A drone's camera sits in a small housing that the pilot tips by hand from level to straight down. This is the front half. Datum in mm: the middle of the tilt axis; x sideways, y rearward, z up.
- Cheeks either side: faces at x ±9.8, with sockets 4.25 across to x ±15.8. Each mouth holds a 4 x 1 O-ring in a 5.6 seat, which should give the friction.
- Stops in both cheeks: an upright face at y -1.02, z -3.2 to -7, and a level one at z 1.02, y 2.5 to 7.5.
- Back half: rim 18.8 x 13.8 at y 2.5; two 1.4 x 4 screws at x ±6.6, heads bearing at y 3.4.
- Camera module, put in from behind: lens 8.4 across and 4.5 long, then a 9 mm square holder, which is glued in. Its picture must be level within a degree.
- Nothing ahead of y -13.
- 300,000 a year.

Tilt, stops and camera all refer to the same axis, so I put them in one piece: ABS, injection moulded and parted through the trunnions.

The trunnions are 4 mm across and reach x ±13. In the 5.6 mm seat each O-ring is squeezed from 1 to 0.8 mm, which holds the aim. A 2 mm lug under each trunnion, 5.1 mm from the axis, meets the upright face when level and the other after 90°.

The box follows the back half's rim and leaves about 0.4 mm to each cheek. Its front is at y -11.5, with walls of 1.05 mm. The lens sits in an 8.6 mm collar, 0.6 behind the front face, inside a shallow bezel that guards it. Level, the box keeps behind y -13, but its upper front edge swings out furthest about 29° down. Rounded by 0.6 mm, that edge would reach y -13.1, 0.1 mm too far, so the front's outer edge is rounded by 1 mm: √(10.5² + 5.72²) + 1 = 12.96 mm from the axis.

A round lens could turn, so four ribs grip the square holder with 0.05 mm a side: over the ribs' spread of 7.7 mm, 0.1 / 7.7 is 0.7°, within the degree allowed. Two bosses along the side walls take the screws.

The model, in CadQuery:

```python
"""Camera front."""

import math
import cadquery as cq

WALL = 0.9
DRAFT = 1.0
SLIM = 0.6
SMALL_L = 4
SMALL_PILOT = 1.1
CAM_W, CAM_H, CAM_R, CAM_WALL = 18.8, 13.8, 2.4, 1.05
CAM_FRONT = 11.5
CAM_SEAM = 2.5
BEZEL, BEZEL_DEPTH, LENS_D = (12.6, 9.8), 0.8, 8.4
LENS_L = 4.5
LENS_PLAY = 0.2
HOLDER = (9, 3.5)
KEY_AT, KEY_H, KEY_PLAY = 3.4, 2, 0.05                  # four ribs take a module's square holder, and level its horizon within a degree
TRUNNION_D = 4
TRUNNION_X = 13
LUG_R, LUG_D, LUG_X, CAM_SCREW_X = 5.1, 2, 11.4, 6.6


def tan(degrees):
    return math.tan(math.radians(degrees))


def outline(w, h, r=0.0, inset=0.0, corners=None):
    """A rectangle moved inward by inset, with the selected corners rounded."""
    sketch = cq.Sketch().rect(w - 2 * inset, h - 2 * inset)
    return sketch.vertices(corners).fillet(r - inset).reset() if r else sketch


def prism(w, h, r, z0, z1, draft=0.0, inset=0.0, x=0.0, y=0.0, corners=None):
    """The outline extruded from z0 to z1 toward the front, narrowing on the way by the draft."""
    start = outline(w, h, r, inset, corners)
    end = outline(w, h, r, inset + abs(z1 - z0) * tan(draft), corners)
    return (
        cq.Workplane("XZ", origin=(x, -z0, y))
        .placeSketch(start, end.moved(cq.Location(cq.Vector(0, 0, z1 - z0))))
        .loft(ruled=True)
    )


lens_seat = CAM_FRONT - BEZEL_DEPTH + 0.2 - LENS_L
lens_root = CAM_FRONT - BEZEL_DEPTH - 0.5

housing = (
    prism(CAM_W, CAM_H, CAM_R, 0, CAM_FRONT, DRAFT)
    .union(prism(CAM_W, CAM_H, CAM_R, 0, -CAM_SEAM, DRAFT))
    .faces("<Y").edges().fillet(1)                          # the upper front edge swings within 13 of the axis
)
trunnions = (
    cq.Workplane("YZ").circle(TRUNNION_D / 2).extrude(TRUNNION_X, both=True)
    .faces("<X or >X").edges().chamfer(0.3)
)
# the lugs that end the tilt
lugs = cq.Workplane("YZ").center(0, -LUG_R).circle(LUG_D / 2).extrude(LUG_X, both=True)
housing = (
    housing.union(trunnions)
    .union(lugs)
    .cut(prism(CAM_W, CAM_H, CAM_R, -CAM_SEAM, CAM_FRONT - BEZEL_DEPTH - CAM_WALL, SLIM, CAM_WALL))
    .cut(prism(*BEZEL, 1.8, CAM_FRONT, CAM_FRONT - BEZEL_DEPTH, 10))
)

# Lens collar, the module's keys and screw bosses
holder = HOLDER[0] + 2 * KEY_PLAY
reach = CAM_H / 2 - 0.7
keys = (
    prism(WALL, reach - 2.5, 0, lens_seat - KEY_H, lens_root, -SLIM, x=KEY_AT, y=(reach + 2.5) / 2)
    .cut(prism(holder, holder, 0, lens_seat, lens_seat - KEY_H - 1, -SLIM))
    .mirror("YZ", union=True)
    .mirror("XY", union=True)
)

boss_x0, boss_x1 = CAM_SCREW_X - 1.5, CAM_W / 2 - 0.6
boss = prism(boss_x1 - boss_x0, 3, 1.4, -CAM_SEAM, CAM_FRONT - 1.2, -SLIM,
             x=(boss_x0 + boss_x1) / 2, corners="<X")

collar_r = (LENS_D + 2.2) / 2
collar = cq.Solid.makeCone(
    collar_r, collar_r + (lens_root - lens_seat) * tan(SLIM), lens_root - lens_seat,
    cq.Vector(0, -lens_seat, 0), cq.Vector(0, -1, 0),
)
bore_r = (LENS_D + LENS_PLAY) / 2
bore = cq.Solid.makeCone(
    bore_r, bore_r + CAM_FRONT * tan(SLIM), CAM_FRONT,
    cq.Vector(0, -CAM_FRONT, 0), cq.Vector(0, 1, 0),
)
pilots = (
    cq.Workplane("XZ", origin=(0, CAM_SEAM, 0))
    .pushPoints([(-CAM_SCREW_X, 0), (CAM_SCREW_X, 0)])
    .circle(SMALL_PILOT / 2)
    .extrude(SMALL_L)
)

result = (
    housing.union(keys)
    .union(cq.Workplane(obj=collar))
    .union(boss)
    .union(boss.mirror("YZ"))
    .cut(cq.Workplane(obj=bore))
    .cut(pilots)
)
```
